A drone's body needs a roof that ties its posts together and carries the battery. Coordinates are in mm from the body's centre, nose toward -y, heights from the roof's underside.

- Posts with M3 threads end at the underside at (±16, -111), (±13, ±41) and (±16, 114). Their screws enter from above and have button heads 5.7 wide and 1.65 high.
- Two camera plates, 2 thick, stand below at (±10.5, -84). Each has a tongue 10 long that rises 1.2 and must be held sideways and lengthwise.
- The camera pivots at y -91, 15.5 below. Its 14 mm lens reaches 21.5 forward and tilts up to 40 degrees.
- Two 4.5 mm battery leads rise near the tail, behind y 101.
- Propeller tips pass at roof height, 25.2 from the centre line at y 100.
- An 850 g battery is strapped on top, 49 N in the hardest climb.
- Quantity: 2,000 a year.

The roof is flat, so I rout it from 2.5 mm phenolic laminate. At 41 mm wide it passes 4.7 mm from the propeller tips and still covers the posts; it is 236 mm long.

Taken as a point load midway between the middle posts, the battery gives 49 N x 82 mm / 4 = 1.0 N m. That is 24 MPa in a section of 43 mm³, against about 100 MPa for the sheet.

At full tilt the lens rises through the plate's level, so the nose has a notch 16 to 17 mm wide beside it. A 19 mm notch at the tail passes the battery leads and is open at the end, so the roof lifts off without unplugging them.

The camera plates' tongues enter blind slots 1.45 mm deep. These leave 1.05 mm of sheet, closed toward the battery. Two 6.5 mm holes lie at (±9.5, 62).

The face under the battery is not smooth: the screw heads at (±13, ±41) stand 1.65 mm above it and would dent the cells. So I have a 3 mm rubber pad bonded on, 40 mm wide and from y -55 to 55, with 7 mm holes over the heads. It holds the battery 1.35 mm clear of them, leaves the screws within reach and adds 15 g. It is a piece of its own, so the program below leaves it out.

Sharp edges would cut into the battery's strap and leads. They are broken by 0.35 mm on both faces, all round the outline, when the plate is routed.

The part in CadQuery (millimetres):

```python
"""Top plate."""

import cadquery as cq

M3_CLEAR = 3.2
EDGE_BREAK = 0.35
TOP_T = 2.5
SIDE_T = 2
BODY_HALF, NOSE_Y, TAIL_Y = 20.5, -116.5, 119.5
STANDOFFS = [(side * x, y) for x, y in ((16, -111), (13, -41), (13, 41), (16, 114)) for side in (1, -1)]
SMA_HOLE, SMA_SPOTS = 6.5, [(9.5, 62), (-9.5, 62)]
CAMERA_W = 19
TAB_Y = -84
TAB_UP = 1.2
TAB_PLAY = 0.25
TAB_SLOT = 9.2
SIDE_X = (CAMERA_W + SIDE_T) / 2


def outline(corners):
    """A flat shape through corners (x, y, radius)."""
    points = [c[:2] for c in corners]
    shape = cq.Sketch().polygon(points + points[:1])
    for x, y, r in corners:
        if r:
            shape = shape.reset().vertices(cq.selectors.NearestToPointSelector((x, y, 0))).fillet(r)
    return shape.reset()


def both_sides(half):
    return half + [(-x, y, r) for x, y, r in reversed(half)]


TAB_SPOTS = [(side * SIDE_X, TAB_Y) for side in (1, -1)]

plate = (
    cq.Workplane("XY")
    .placeSketch(outline(both_sides([(8, -91, 4), (8.5, -105, 15), (11.5, NOSE_Y, 4), (BODY_HALF, NOSE_Y, 5),
                                     (BODY_HALF, TAIL_Y, 4), (9.5, TAIL_Y, 4), (9.5, 101, 2)])))
    .extrude(TOP_T)
    .faces("|Z").edges().chamfer(EDGE_BREAK)  # both faces, for the battery's strap and leads
)
plate = plate.pushPoints(STANDOFFS).circle(M3_CLEAR / 2).cutBlind(TOP_T)
plate = plate.pushPoints(SMA_SPOTS).circle(SMA_HOLE / 2).cutBlind(TOP_T)
plate = (  # blind slots for the camera plates
    plate.pushPoints(TAB_SPOTS)
    .slot2D(TAB_SLOT + SIDE_T + TAB_PLAY, SIDE_T + TAB_PLAY, 90)
    .cutBlind(TAB_UP + TAB_PLAY)
)

result = plate  # the battery's rubber pad is bonded on top
```
